This is the visible half of a split floor grommet; an identical half, turned round, butts against it at y = 0. The base plate's top is z = 0, outline 279.4 x 209.6 mm for the pair, with 10 mm square bosses 2.5 mm high at (±82, −97.2), (±132.2, −7.5) and (±132.2, −62). Their 3.2 mm rivets leave 2.5 mm of grip here. A metal brush holder, 225.5 mm long and 22 mm high, supports the top; its back leans inward 5° from y = −88.9, its top rib (1.6 x 0.6 mm) is at y = −73, and rivets enter at x = ±94, z = 13. Latch bars 22 mm high start at x = ±115.7, 7.6 mm thick at mid-height; their arched buttons need 12 x 17 mm at y = −21.5 and −75.5. The pair needs a 185 x 110 mm opening and 150 x 15 mm labels. Footsteps reach 1000 N; static must drain. We need 80,000 yearly.

I mould it in static-dissipative PP, open underneath so that it draws straight off the core. Along the long sides the 3 mm lip rests on the brush holder, which takes the footstep; at the ends the inner walls beside the latch bars carry it down to the base plate. The pair's opening is 210 x 130 mm.

Long walls are 2.5 mm thick. End walls are 2 mm, because the latch buttons must pass under them. The 5 mm flange is cored to a 2.5 mm skin, which matches the rivet grip and takes the plate's bosses; ribs locate the two at the seam.

The 12 x 17 mm windows run down through the flange, so the core forms them without slides. Only the two wall rivet holes need slides, and they are level although the wall leans 5°. An inner wall at each end guides the bar.

The gate is on one seam face. Since the other half is identical, a recess at the opposite end clears its stub. The label panel is 177 x 17 mm and 0.5 mm deep.

The model, in CadQuery:

```python
"""Frame half."""

import cadquery as cq
from math import cos, radians, sin, tan

LENGTH, WIDTH, CORNER = 279.4, 209.6, 9
FLANGE, RISE = 5, 20
HOOD_L, HOOD_W, HOOD_CORNER, SLOPE = 252, 182, 6, 5  # the raised part, at its foot
OPENING_L, OPENING_W, OPENING_CORNER = 210, 130, 2
WALL, LIP, BLEND, EDGE = 2.5, 3, 1.3, 0.8
END_WALL = 2  # thinner, since the buttons pass under it
DRAFT, RIB_DRAFT = 1.5, 0.5
PANEL_L, PANEL_W, PANEL_Y, PANEL_DEPTH, PANEL_CORNER = 177, 17, 77, 0.5, 2.5
ARCH_W, ARCH_H, ARCH_REACH, ARCH_DRAFT = 12, 17, 128.7, 3
LATCH_Y, KEEP_Y = 21.5, 75.5  # the windows by the seam and by the corner
FLANGE_RIM, FLANGE_RIB = 2, 1.5  # the flange is cored out inside this rim; ribs place the plate at the seam
ROOM_CORNER, COVE = 3, 0.8  # inside corners
GUIDE_X, GUIDE_T = 113.6, 1.9  # inner wall of the joiner's channel, at its lower edge
GROOVE_Y, GROOVE_W, GROOVE_DEPTH = 73, 2.4, 0.8  # recess for the holder's rib
GATE_X, GATE_W, GATE_DEPTH = 131, 8, 1.8  # frame and plate are each gated on the seam face of their +x end
GATE_ROOM = 0.8  # left round the stub of a gate, which stands 0.5 proud at most
PLAY, SNUG = 0.2, 0.1
TOP = FLANGE + RISE
ROOF = TOP - LIP
LEAN = tan(radians(SLOPE))
ROOM_X = HOOD_L / 2 + FLANGE * LEAN - END_WALL / cos(radians(SLOPE))  # inner faces of the walls on z = 0
ROOM_Y = HOOD_W / 2 + FLANGE * LEAN - WALL / cos(radians(SLOPE))
SEAM = cq.Plane.XZ().rotated((RIB_DRAFT, 0, 0))  # the drafted end face of a half
GRIP = 4.8
FRAME_HOLE = 4.2
END_RIVET_X, END_RIVET_Y = 132.2, (7.5, 62)
SIDE_RIVET_X, SIDE_RIVET_Y = 82, 97.2
WALL_RIVET_X, WALL_RIVET_Z = 94, 13
FLANGE_RIVETS = [(s * x, -y) for s in (-1, 1) for x, y in [(SIDE_RIVET_X, SIDE_RIVET_Y), *((END_RIVET_X, y) for y in END_RIVET_Y)]]
WALL_HOLE_Y = -HOOD_W / 2 + (WALL_RIVET_Z - FLANGE) * LEAN + WALL / 2 * cos(radians(SLOPE))  # in the middle of the wall
WALL_HOLE_Z = WALL_RIVET_Z - WALL / 2 * sin(radians(SLOPE))
BOSS = 10
BAR_X = GUIDE_X + GUIDE_T + PLAY
BAR_Z = ROOF / 2
BAR_T = ROOM_X - BAR_Z * LEAN - PLAY - BAR_X


def rounded(length, width, radius):
    """A rectangle with rounded corners."""
    return cq.Sketch().rect(length, width).vertices().fillet(radius)


def seam_nicks(height):
    """What breaks the flange's corners at the seam."""
    return (
        cq.Workplane("XY")
        .pushPoints([(-LENGTH / 2, 0), (LENGTH / 2, 0)])
        .polygon(4, 2 * BLEND)
        .extrude(height, taper=-DRAFT)
    )


def gate_relief(height, taper):
    """A recess in the seam face of the -x end, which takes the gate's stub of the half opposite."""
    return (
        cq.Workplane("XY", origin=(-GATE_X, 0, 0))
        .placeSketch(rounded(GATE_W + 2 * GATE_ROOM, 2 * GATE_ROOM, GATE_ROOM / 2))
        .extrude(height, taper=taper)
    )


def arch():
    """Outline of a window in the end wall, standing on the origin."""
    lean = tan(radians(ARCH_DRAFT))
    top = ARCH_W / 2 - ARCH_H * lean
    radius = top / (1 / cos(radians(ARCH_DRAFT)) - lean)
    points = [(-ARCH_W / 2, 0, 0), (ARCH_W / 2, 0, 0), (top, ARCH_H, 0), (-top, ARCH_H, 0)]
    outline = cq.Face.makeFromWires(cq.Wire.makePolygon(points, close=True))
    return outline.fillet2D(radius - 0.1, [v for v in outline.Vertices() if v.Y > ARCH_H / 2])


def flange_coring():
    """The hollow under the flange, between its rim and the hood, with the ribs left standing."""
    depth = FLANGE - WALL
    hood = cq.Workplane("XY").placeSketch(rounded(HOOD_L, HOOD_W, HOOD_CORNER)).extrude(depth, taper=-DRAFT)
    seam_bar = (
        cq.Workplane("XY")
        .rect(2 * LENGTH, 2 * (END_RIVET_Y[0] - BOSS / 2 - SNUG))
        .extrude(depth, taper=-DRAFT)
    )
    rib = (
        cq.Workplane("XY", origin=(0, -END_RIVET_Y[0] - BOSS / 2 - SNUG - FLANGE_RIB / 2, 0))
        .rect(2 * LENGTH, FLANGE_RIB)
        .extrude(depth, taper=-DRAFT)
    )
    return (
        cq.Workplane("XY")
        .placeSketch(rounded(LENGTH - 2 * FLANGE_RIM, WIDTH - 2 * FLANGE_RIM, CORNER - FLANGE_RIM))
        .extrude(depth, taper=DRAFT)
        .cut(hood)
        .cut(seam_bar)
        .cut(rib)
    )


def frame_room():
    """All that is hollow under a frame half, with the four windows, which open downward through the flange."""
    room = (
        cq.Workplane("XY")
        .placeSketch(rounded(2 * ROOM_X, 2 * ROOM_Y, ROOM_CORNER))
        .extrude(ROOF, taper=SLOPE)
        .faces(">Z")
        .edges()
        .fillet(COVE)
    )

    # inner walls of the joiners' channels
    foot = GUIDE_T / 2 - ROOF * tan(radians(RIB_DRAFT))
    guide = (
        cq.Workplane("XZ")
        .polyline([(-foot, 0), (foot, 0), (GUIDE_T / 2, ROOF), (-GUIDE_T / 2, ROOF)])
        .close()
        .extrude(WIDTH / 2, both=True)
    )
    for side in (-1, 1):
        room = room.cut(guide.translate((side * (GUIDE_X + GUIDE_T / 2), 0, 0)))

    groove = (
        cq.Workplane("XY", origin=(0, -GROOVE_Y, ROOF))
        .rect(2 * GUIDE_X, GROOVE_W)
        .extrude(GROOVE_DEPTH, taper=SLOPE)
    )
    room = room.union(groove)
    room = room.union(gate_relief(GATE_DEPTH + GATE_ROOM, ARCH_DRAFT))
    room = room.union(flange_coring())

    for side in (-1, 1):  # the windows' outer ends have draft too, since steel shuts on steel there
        end = cq.Plane((side * ARCH_REACH, 0, 0), (0, 1, 0), (1, 0, side * tan(radians(ARCH_DRAFT))))
        reach = cq.Vector(-side * (ARCH_REACH - BAR_X - BAR_T / 2), 0, 0)
        for y in (LATCH_Y, KEEP_Y):
            outline = arch().moved(cq.Location(end) * cq.Location((-y, 0, 0)))
            room = room.union(cq.Workplane(obj=cq.Solid.extrudeLinear(outline, reach)))
    return room


frame = (
    cq.Workplane("XY")
    .placeSketch(rounded(LENGTH, WIDTH, CORNER))
    .extrude(FLANGE, taper=DRAFT)
    .faces(">Z")
    .edges()
    .fillet(EDGE)
)
hood = (
    cq.Workplane("XY", origin=(0, 0, FLANGE))
    .placeSketch(rounded(HOOD_L, HOOD_W, HOOD_CORNER))
    .extrude(RISE, taper=SLOPE)
)
frame = frame.union(hood)
foot = frame.edges(
    cq.selectors.BoxSelector(
        (-HOOD_L / 2 - 1, -HOOD_W / 2 - 1, FLANGE - 1),
        (HOOD_L / 2 + 1, HOOD_W / 2 + 1, FLANGE + 1),
    )
)
frame = foot.add(frame.faces(">Z").edges()).fillet(BLEND)

opening = (
    cq.Workplane("XY", origin=(0, 0, ROOF))
    .placeSketch(rounded(OPENING_L, OPENING_W, OPENING_CORNER))
    .extrude(LIP, taper=-DRAFT)
)
frame = (
    frame.cut(opening)
    .faces(">Z")
    .edges(
        cq.selectors.BoxSelector(
            (-OPENING_L / 2 - 1, -OPENING_W / 2 - 1, TOP - 1),
            (OPENING_L / 2 + 1, OPENING_W / 2 + 1, TOP + 1),
        )
    )
    .fillet(BLEND)
)

# label panel
panel = (
    cq.Workplane("XY", origin=(0, -PANEL_Y, TOP))
    .placeSketch(rounded(PANEL_L, PANEL_W, PANEL_CORNER))
    .extrude(-PANEL_DEPTH, taper=SLOPE)
)
frame = frame.cut(panel)

half = cq.Workplane(SEAM).rect(2 * LENGTH, 2 * WIDTH).extrude(WIDTH)
frame = frame.intersect(half).cut(seam_nicks(FLANGE)).cut(frame_room())

flange_holes = (
    cq.Workplane("XY", origin=(0, 0, FLANGE))
    .pushPoints(FLANGE_RIVETS)
    .circle(FRAME_HOLE / 2)
    .extrude(GRIP, both=True)
)
wall_holes = (  # level, for the mould's slides
    cq.Workplane("XZ", origin=(0, WALL_HOLE_Y, WALL_HOLE_Z))
    .pushPoints([(-WALL_RIVET_X, 0), (WALL_RIVET_X, 0)])
    .circle(FRAME_HOLE / 2)
    .extrude(GRIP, both=True)
)
frame = frame.cut(flange_holes).cut(wall_holes)

result = frame
```
